When a prosthetic thumb flexes by 60°, this piece must curl its tip by about 35° with no motor of its own. From the flexion axis, its fixed 2 mm pin stands 7.2 mm ahead on the bracket, in the direction in which the thumb points 5° before it is fully closed; on the thumb, the tip's joint lies 62 mm ahead and 8.5 mm toward the back, and the tip's 2 mm pin sits 8.7 mm from that joint, on the back. A 12 mm motor occupies the thumb from 10 to 50 mm ahead, its axis 14.8 mm toward the back, the slot at the tip is 2.6 mm wide, a push on the thumb compresses the piece with about 220 N, and 200 are needed a year.

With 59.1 mm between its eyes, the bar turns the tip by 35° over the thumb's travel. A straight bar of that length would run through the motor: with the thumb closed, the line between the pins passes 3 mm inside the can. So the bar bows by 7 mm toward the palm and goes round it.

The bow costs strength, because the push now bends the bar. 220 N x 7 mm on a section 4 mm wide and 2 mm thick gives about 290 MPa, and the direct load adds nearly 30. That is beyond the yield of soft stainless, so I choose hard-rolled 301 spring steel.

Its shape is flat, so a laser cuts it from 2 mm sheet, which leaves 0.6 mm of play in the slot. Bending a hard strip to this curve would spring back, while cutting the curve holds the length. The eyes are 5.2 mm across and reamed to 2.03 mm, since slack there shows as a loose thumb tip.

CAD program (FreeCAD, mm):

```python
"""Thumb strut. Origin in the eye for the bracket's pin, x toward the tip's pin, y toward the palm, z = 0 in the middle of the sheet."""

import math
import FreeCAD as App
import Part
from FreeCAD import Vector

EYE_D = 2.03
STRUT_W = 4
STRUT_T = 2
STRUT_EYE = 2.6
THUMB_STRUT_L = 59.1
THUMB_STRUT_PATH = [(0, 0), (7.5, 2.6, 8), (47.5, 7.3, 8), (THUMB_STRUT_L, 0)]


def path(corners):
    """A closed wire through the corners, each rounded by its radius."""
    spots, edges, ends = [Vector(c[0], c[1], 0) for c in corners], [], []
    for k, corner in enumerate(corners):
        here = spots[k]
        if len(corner) < 3:
            ends.append([here])
            continue
        a, b = (spots[k - 1] - here).normalize(), (spots[(k + 1) % len(spots)] - here).normalize()
        half = math.acos(a.dot(b)) / 2
        middle = here + (a + b).normalize() * (corner[2] / math.sin(half) - corner[2])
        ends.append([here + a * (corner[2] / math.tan(half)), middle, here + b * (corner[2] / math.tan(half))])
    for p, q in zip(ends, ends[1:] + ends[:1]):
        if len(p) == 3:
            edges.append(Part.Arc(*p).toShape())
        if (p[-1] - q[0]).Length > 1e-6:
            edges.append(Part.LineSegment(p[-1], q[0]).toShape())
    return Part.Wire(edges)


def side(corners, d):
    """The corners moved d to the left of the path. Its bends all turn right, so their radii grow by d."""
    spots = [Vector(c[0], c[1], 0) for c in corners]
    normals = [Vector(p.y - q.y, q.x - p.x, 0).normalize() for p, q in zip(spots, spots[1:])]
    moved = []
    for corner, here, m, n in zip(corners, spots, normals[:1] + normals, normals + normals[-1:]):
        spot = here + (m + n) * (d / (1 + m.dot(n)))
        moved.append((spot.x, spot.y) + tuple(r + d for r in corner[2:]))
    return moved


def pin_holes(shape, d, *spots):
    for x, y in spots:
        shape = shape.cut(Part.makeCylinder(d / 2, 60, Vector(x, y, -30)))
    return shape


def strut(corners):
    outline = path(side(corners, -STRUT_W / 2) + side(corners, STRUT_W / 2)[::-1])
    outline.translate(Vector(0, 0, -STRUT_T / 2))
    flat = Part.Face(outline).extrude(Vector(0, 0, STRUT_T))
    eyes = [Part.makeCylinder(STRUT_EYE, STRUT_T, Vector(x, y, -STRUT_T / 2)) for x, y in (corners[0], corners[-1])]
    return flat.multiFuse(eyes).removeSplitter()


corners = THUMB_STRUT_PATH

bar = pin_holes(strut(corners), EYE_D, corners[0], corners[-1])

result = bar
Part.show(result)
```
